- Purpose: braces the bolted flange of a hammer's steel box against its side wall, and stiffens that wall beside a slot.
- Datum: the corner where the flange's underside meets the wall's outer face; x runs along the wall from the tool axis.
- Flange: 25 mm thick, standing out 70 from the wall.
- Flange bolts: M20, 42 out from the wall, at x = −220 and −132, with 37 mm washers below.
- Wall: 15 mm structural steel. Its slot lies between x = −155 and −125, from 395 to 545 down.
- Load: prying with the hammer pulls these two bolts with about 48 and 29 kN.
- 120 a year.

Without a brace, the bolts bend the flange about the wall on a 42 mm lever. I put a rib midway between the two bolts, at x = −176. With 12 mm of thickness it stays 19.5 clear of each washer, so a socket still fits.

At the flange it is 58 deep, which passes the bolt line and leaves 12 mm of ledge for the weld's end. It tapers to 30 over the first 200 mm. If it takes half of both bolts' pull, 38.5 kN × 42 mm = 1.6 kN m, those 200 mm alone, less 12 for the cut corner, see about 23 N/mm² in bending.

The 30 mm leg runs on to 580, past the slot's end at 545, and fades to nothing at 640, so that the stiffness doesn't stop abruptly in the wall. The rib passes the slot 15 mm away. It is a flat S355 blank, laser cut and welded on. A square inner corner would sit on the fillet weld between flange and wall, and hold the rib off both. So that corner is cut off by 12 × 12 mm, which lets a weld with legs of up to 10 mm pass.

CAD program (FreeCAD, mm):

```python
"""Long rib. The origin is the brief's corner, but here x runs out from the wall, y up along it, and z through the rib's thickness."""

import FreeCAD as App
import Part
from FreeCAD import Vector

rib_snipe = 12  # lets the weld between flange and wall pass
long_rib_run = [(rib_snipe, 0), (0, -rib_snipe), (0, -640), (30, -580), (30, -200), (58, 0)]
housing_rib_t = 12

corners = [Vector(x, y, 0) for x, y in long_rib_run]
outline = Part.makePolygon(corners + corners[:1])
result = Part.Face(outline).extrude(Vector(0, 0, housing_rib_t))
Part.show(result)
```
